- A dark window across a rover's nose. A scanning lidar and a camera look out through its middle, and lamps shine out at both sides.
- It sits behind an opening in a 1.5 thick plastic band. The opening is 970 long round the nose and 35 high.
- The band's outer face, from the nose's middle to each side: radius 985 for 258, flat for 2, radius 150 through 75°, then straight.
- Heights from the opening's lower edge: lidar window 16 to 32; camera axis 7.5; lamp strips centred at 9.5, from 150 to 469 round the rim on each side.
- Directly below the opening the space behind the band is taken by another shell's lip. Above it, 10 is free.
- Lamp lenses are bonded on its front, and light strips on its back.
- Sun, rain and stones; near live electrics, so flame-retardant. 50 a year.

One strip must pass lidar and camera light yet hide what is behind it. Smoked polycarbonate does that, takes a stone without shattering, and comes in a V0 grade. That grade must be UV-stabilised too, or the sun turns it yellow and brittle. At 1.5 mm it matches the band.

The strip is 990 mm long and 45 high. It laps the opening by 10 mm at each end and along the top, which is the bonding land. Its lower edge is flush with the opening, because another shell's lip lies just below. That leaves no land there, and rain that runs down the window would seep in over the lip, towards live electrics. So a 1.5 mm bead of MS polymer sealant fills the corner between window and band along the whole lower edge, 970 mm long. The lenses begin 2 mm above that edge, so the bead fits under them, and is laid before they are bonded.

The middle 317 mm stays unbroken for the sensors. On each side six slots of 42 x 7 mm let the lamps through at full strength. The 10 mm bridges between them keep the strip in one piece while it is bent.

It is milled flat, as a laser would char polycarbonate's edges, and bent hot over a form of the nose. A 3 mm cutter leaves radii of 1.5 mm in the slots' corners, which do the lamps no harm. Bent cold round the 150 mm corners, it would spring back and pull at its glue for life.

CAD program (CadQuery, mm):

```python
"""Visor, in the rover's place: x forward and y to the left from its middle, z up from the ground. The opening's lower edge lies at z = 329."""

import math
import cadquery as cq

BODY = (568, 368, 150, 75, 2)  # half_length, half_width, corner_r, corner_angle, flat: straight sides, round corners, bowed ends
BELT_Z = 430
BAND_T = 1.5  # the band's thickness
STRAP = (24, 53)  # bonded behind each seam of the band
BELT_LEDGE_T = 3
VISOR_X = 360
HEAD_LENS_X, HEAD_LENS_FROM, HEAD_LENS_Z = 376, 150, (331, 346)
MASK_T, MASK_LAP = 1.5, 10
LIGHT_SLOT, LIGHT_PITCH = (42, 7), 52
SLOT_R = 1.5  # left in the slots' corners by a cutter of 3
TUB_LIP_Z = 329


def sin(degrees):
    return math.sin(math.radians(degrees))


def cos(degrees):
    return math.cos(math.radians(degrees))


def stretches(plan):
    """Half of a plan's rim from the middle of the nose, by the left side, to the tail: (length, radius), radius 0 where straight."""
    half_length, half_width, r, a, flat = plan
    bow = (half_width - r * (1 - cos(a)) - flat * sin(a)) / cos(a)
    side = half_length - r * sin(a) - flat * cos(a) - bow * (1 - sin(a))
    end = [(bow * math.radians(90 - a), bow), *([(flat, 0)] if flat else []), (r * math.radians(a), r)]
    return [*end, (2 * side, 0), *end[::-1]]


def half_rim(plan):
    return sum(length for length, _ in stretches(plan))


def rim_at(plan, x):
    """How far round the rim from the nose the straight side passes x."""
    return half_rim(plan) / 2 - x


def rim_point(plan, s, inset=0):
    """The point s round the rim from the nose (negative: by the right side), moved inward by inset."""
    x, y, turn, left = plan[0], 0, 0, abs(s)
    for length, r in stretches(plan):
        step = min(length, left)
        if r:
            x, y = x + r * (math.cos(turn + step / r) - math.cos(turn)), y + r * (math.sin(turn + step / r) - math.sin(turn))
            turn += step / r
        else:
            x, y = x - step * math.sin(turn), y + step * math.cos(turn)
        left -= step
    return x - inset * math.cos(turn), math.copysign(1, s) * (y - inset * math.sin(turn))


def rim_parts(plan, s0, s1):
    """The rim between s0 and s1 as (from, to, radius)."""
    parts, s = [], 0
    for length, r in stretches(plan):
        parts += [(s, s + length, r), (-s - length, -s, r)] if s else [(-length, length, r)]
        s += length
    return sorted((max(a, s0), min(b, s1), r) for a, b, r in parts if min(b, s1) - max(a, s0) > 1e-6)


def ribbon(plan, along, insets, zs):
    """A strip that follows the rim between two places along it, two insets and two heights."""
    there = rim_parts(plan, *along)
    back = [(b, a, r) for a, b, r in reversed(there)]
    outline = cq.Workplane("XY", origin=(0, 0, zs[0])).moveTo(*rim_point(plan, along[0], insets[0]))
    for parts, inset in ((there, insets[0]), (back, insets[1])):
        if parts is back:
            outline = outline.lineTo(*rim_point(plan, along[1], inset))
        for a, b, r in parts:
            end = rim_point(plan, b, inset)
            outline = outline.threePointArc(rim_point(plan, (a + b) / 2, inset), end) if r else outline.lineTo(*end)
    return outline.close().extrude(zs[1] - zs[0])


def light_slots(s0, s1, z):
    count = int((s1 - s0) // LIGHT_PITCH)
    middles = [(s0 + s1) / 2 + (k - (count - 1) / 2) * LIGHT_PITCH for k in range(count)]
    return [((s - LIGHT_SLOT[0] / 2, s + LIGHT_SLOT[0] / 2), (z - LIGHT_SLOT[1] / 2, z + LIGHT_SLOT[1] / 2)) for s in middles]


HEAD_RUN = (HEAD_LENS_FROM, rim_at(BODY, HEAD_LENS_X))
HEAD_Z = sum(HEAD_LENS_Z) / 2
VISOR_END = rim_at(BODY, VISOR_X - MASK_LAP)
VISOR_ZS = (TUB_LIP_Z, BELT_Z - BELT_LEDGE_T - STRAP[1])

# of smoked polycarbonate, V0 and UV-stabilised; a 1.5 bead of MS polymer seals its lower edge to the band
visor = ribbon(BODY, (-VISOR_END, VISOR_END), (BAND_T, BAND_T + MASK_T), VISOR_ZS)
for along, zs in light_slots(*HEAD_RUN, HEAD_Z) + light_slots(-HEAD_RUN[1], -HEAD_RUN[0], HEAD_Z):
    visor = visor.cut(ribbon(BODY, along, (BAND_T - 1, BAND_T + MASK_T + 1), zs))

# the slots' corners, through the thickness
result = (
    visor.edges("%LINE")
    .filter(lambda e: abs(e.Length() - MASK_T) < 1e-3 and VISOR_ZS[0] + 1 < e.Center().z < VISOR_ZS[1] - 1)
    .fillet(SLOT_R)
)
```
